The 150 mm pan of a balance is 1 mm 304 stainless sheet and needs a hub under its centre that locates it in a plastic cup. From the pan's underside, the cup's mouth is 13 mm down, with a 52 mm bore that narrows to 51.7 mm at a ledge 23 mm down; the ledge runs inward to 48.4 mm diameter. One M3 x 8 screw enters from the side through a 3.4 mm hole, 18.5 mm down, and must hold the pan on without a loose nut. The pan takes 26 N anywhere up to its rim, and wet glassware drips on it. 10,000 a year.

A drawn cup, upside down, gives a flat top to join to the pan and a round wall to stand on the ledge. I use 304 stainless, the pan's own steel: the two spot-weld together without trouble, and neither rusts.

The outside diameter is 51.4 mm, which slides into the 51.7 mm end of the bore. The wall is 1.5 mm thick, so its edge lies fully on the ledge. The depth is 22.95 mm, which leaves 0.05 mm to the ledge before the pan settles. The draw radius is 4.5 mm outside, three times the thickness, and leaves a flat about 42 mm across for the welds.

The M3 thread is tapped straight into the wall. Three turns are few, but the ledge carries the weight, and the screw only keeps the pan from lifting, turning and tipping. Tipping is the hardest on it, as the bore's play alone would let the hub lean about 3° before it jams. 26 N at the rim acts 49.3 mm outside the hub's wall, which makes 1280 N·mm. With the load on the screw's side, the wall bears on the cup's mouth, 5.5 mm above the screw, and the screw is pulled with about 230 N. Three turns shear over some 7 mm², so that is about 33 MPa, which they hold easily. This does away with a nut inside a closed hub.

CAD program (FreeCAD, mm):

```python
"""Pan hub."""

import FreeCAD as App
import Part
from FreeCAD import Vector

PAN_T = 1
PAN_TOP = 41.5
CUP_LEDGE = 17.5
CUP_SCREW_Z = 22
HUB_R, HUB_T, HUB_DEPTH = 25.7, 1.5, PAN_TOP - PAN_T - CUP_LEDGE - 0.05
HUB_TOP = PAN_TOP - PAN_T
SCREW_D = 3


def rounded_plug(r, bottom, top, fillet):
    """A cylinder from bottom to top with its top edge rounded."""
    plug = Part.makeCylinder(r, top - bottom, Vector(0, 0, bottom))
    rim = [e for e in plug.Edges if abs(e.CenterOfMass.z - top) < 1e-4]
    return plug.makeFillet(fillet, rim)


def drawn_cup(r, depth, t):
    """A cup with its floor on top at z = 0."""
    outside = rounded_plug(r, -depth, 0, 3 * t)
    inside = rounded_plug(r - t, -depth, -t, 2 * t)
    return outside.cut(inside)


blank = drawn_cup(HUB_R, HUB_DEPTH, HUB_T)

# M3 screw hole through one side of the wall
hole = Part.makeCylinder(
    SCREW_D / 2,
    4 * HUB_T,
    Vector(HUB_R - 2 * HUB_T, 0, CUP_SCREW_Z - HUB_TOP),
    Vector(1, 0, 0),
)

result = blank.cut(hole)
Part.show(result)
```
